Close the top of an induction heater's hand-held head, and hold its lead socket there. Core and coils go in through this opening first. The user pushes the plug in, twists it with about 0.3 Nm (an estimate) and may tug the lead. The socket carries 26 A and 220 V at about 148 kHz; the core below may reach 80 °C.

Datum: the opening's centre, x across, y to the back, depth from the rim, in mm.

- Opening: 38.8 x 32.1 at the rim, narrowing 0.5° a side to four corner ledges 16 deep; corner radius about 2 above them, 4.5 below.
- Socket: flange 31 x 26 x 2.5, flush with the rim; cut-out 24; 2.9 tapping screws at (12,9.5) and (-12,-9.5), ending 9.5 deep.
- Housing: 2.9 tapping screws through its back at x ±12, 13 deep, reaching 7.3 into the opening.

We need 3000 a year.

A lid that sits in the hand beside 220 V and a 148 kHz coil should neither conduct nor burn, so I mould it in flame-retardant PA6-GF30. At 3000 a year that repays a small tool.

The flange lies in a 2.5 mm recess over a 1.6 mm deck. A skirt runs from there down to the corner ledges, so the push of plugging in goes into the housing and not into the screws. The sides lean 0.5 degree, to suit the opening and to leave the mould. There is 0.2 mm of play at each side and at the front, but none at the back, where the screws draw the part against the wall.

Two lugs, 6 mm wide, take the back screws, and one of them also takes a socket screw; its two bores stay 1.6 mm apart. Bores and pockets core the lugs, as solid ones would sink beside the thin skirt.

The twist puts 0.3 / (2 x 0.0153) = 10 N on each socket screw. A tug hangs on the two back screws alone, and is to be tested.

The part in FreeCAD (millimetres):

```python
"""Socket carrier. Closes the opening that the core goes in by: a deck with the socket's seat, a skirt, and cored lugs for the screws.
z runs up from the underside of the head; the rim of the opening is at z = 57."""

from math import cos, radians, sin, tan
import FreeCAD as App
import Part
from FreeCAD import Vector

D_W, D_H, D_T, D_R, D_CUT, D_HOLES = 26, 31, 2.5, 3.5, 24, [(9.5, -12), (-9.5, 12)]
D_SEAT = (D_W + 0.6, D_H + 0.6)
HEAD_H = 57
HEAD_D = 36
DRAFT = 0.5  # the head's sizes hold at the height of the button
BUTTON_Z = 28.5
WELL_W = 38.3
WELL_D = 31.6
CARRIER_H, CARRIER_R, CARRIER_PLAY, CARRIER_WALL, BOSS_D, PILOT, PILOT_L = 16, 2, 0.2, 1.6, 6, 2.4, 10.2
GATE_POCKET = (1, 4, 2)  # half sunk in an edge, it takes the stub of the gate
CARRIER_Z = HEAD_H - CARRIER_H
SOCKET_SCREWS = [(-y, x) for x, y in D_HOLES]
LUGS = [(side * SOCKET_SCREWS[0][0], SOCKET_SCREWS[0][1]) for side in (-1, 1)]
CARRIER_SCREWS = [(x, CARRIER_Z + BOSS_D / 2) for x, _ in LUGS]


def flare(z):
    return (z - BUTTON_Z) * tan(radians(DRAFT))


def outline(arcs, z, grow=0):
    """A closed wire of arcs (x, y, radius, start angle, turn) joined by lines, offset outward by grow."""
    curves = []
    for x, y, radius, start, turn in arcs:
        r = radius + grow if turn > 0 else radius - grow
        angles = [radians(start + turn * t) for t in (0, 0.5, 1)]
        curves.append([Vector(x + r * cos(a), y + r * sin(a), z) for a in angles])
    edges = []
    for i, points in enumerate(curves):
        edges.append(Part.Arc(*points).toShape())
        edges.append(Part.LineSegment(points[2], curves[(i + 1) % len(curves)][0]).toShape())
    return Part.Wire(edges)


def rounded(width, depth, radius):
    x, y = width / 2 - radius, depth / 2 - radius
    return [(x, y, radius, 0, 90), (-x, y, radius, 90, 90), (-x, -y, radius, 180, 90), (x, -y, radius, 270, 90)]


def drafted(width, depth, radius, bottom, top):
    """A rounded block that widens upward by the draft."""
    arcs = rounded(width, depth, radius)
    return Part.makeLoft([outline(arcs, z, flare(z)) for z in (bottom, top)], True, True)


def on_back(places):
    # Places (x, z) on the back of the head
    return [Vector(x, HEAD_D / 2 + flare(z), z) for x, z in places]


block = drafted(WELL_W - 2 * CARRIER_PLAY, WELL_D - CARRIER_PLAY, CARRIER_R, CARRIER_Z, HEAD_H)
block.translate(Vector(0, CARRIER_PLAY / 2, 0))

# The hollow leaves the lugs standing at the back wall
r = CARRIER_WALL / 2
right, back, left, front = rounded(WELL_W - 2 * CARRIER_WALL, WELL_D - 2 * CARRIER_WALL, r)
right, left_back, left_front, right_front = right, back, left, front
hollow = [right_front, right]
for x, y in reversed(LUGS):
    hollow += [
        (x + BOSS_D / 2 + r, right[1], r, 90, 90),
        (x, y, BOSS_D / 2, 0, -180),
        (x - BOSS_D / 2 - r, right[1], r, 0, 90),
    ]
hollow += [left_back, left_front]
hollow_h = CARRIER_H - D_T - CARRIER_WALL
carrier = block.cut(Part.makeLoft([
    outline(hollow, CARRIER_Z),
    outline(hollow, CARRIER_Z + hollow_h, -hollow_h * tan(radians(DRAFT))),
], True, True))

boss_h = PILOT_L + CARRIER_WALL
carrier = carrier.fuse(Part.makeCone(BOSS_D / 2 - 0.1, BOSS_D / 2 + 0.1, boss_h, Vector(*SOCKET_SCREWS[1], HEAD_H - boss_h)))
carrier = carrier.removeSplitter()

seat = Part.Face(outline(rounded(D_SEAT[1], D_SEAT[0], D_R), HEAD_H - D_T)).extrude(Vector(0, 0, D_T))
carrier = carrier.cut(seat)

cuts = [Part.makeCylinder(D_CUT / 2, CARRIER_H, Vector(0, 0, CARRIER_Z))]
for x, y in [*LUGS, SOCKET_SCREWS[1]]:
    cuts.append(Part.makeCylinder(PILOT / 2, PILOT_L, Vector(x, y, HEAD_H - PILOT_L)))
length, width, height = GATE_POCKET
edge_x = CARRIER_PLAY - WELL_W / 2 - flare(HEAD_H)
cuts.append(Part.makeBox(length, width, height, Vector(edge_x - length / 2, -width / 2, HEAD_H - height / 2)))
for p in on_back(CARRIER_SCREWS):
    cuts.append(Part.makeCylinder(PILOT / 2, PILOT_L, p, Vector(0, -1, 0)))
    core_w = BOSS_D - 2 * CARRIER_WALL
    cuts.append(Part.makeBox(core_w, 5.5, BOSS_D, p + Vector(-core_w / 2, -5.5, BOSS_D / 2)))
for tool in cuts:
    carrier = carrier.cut(tool)

result = carrier.removeSplitter()
Part.show(result)
```
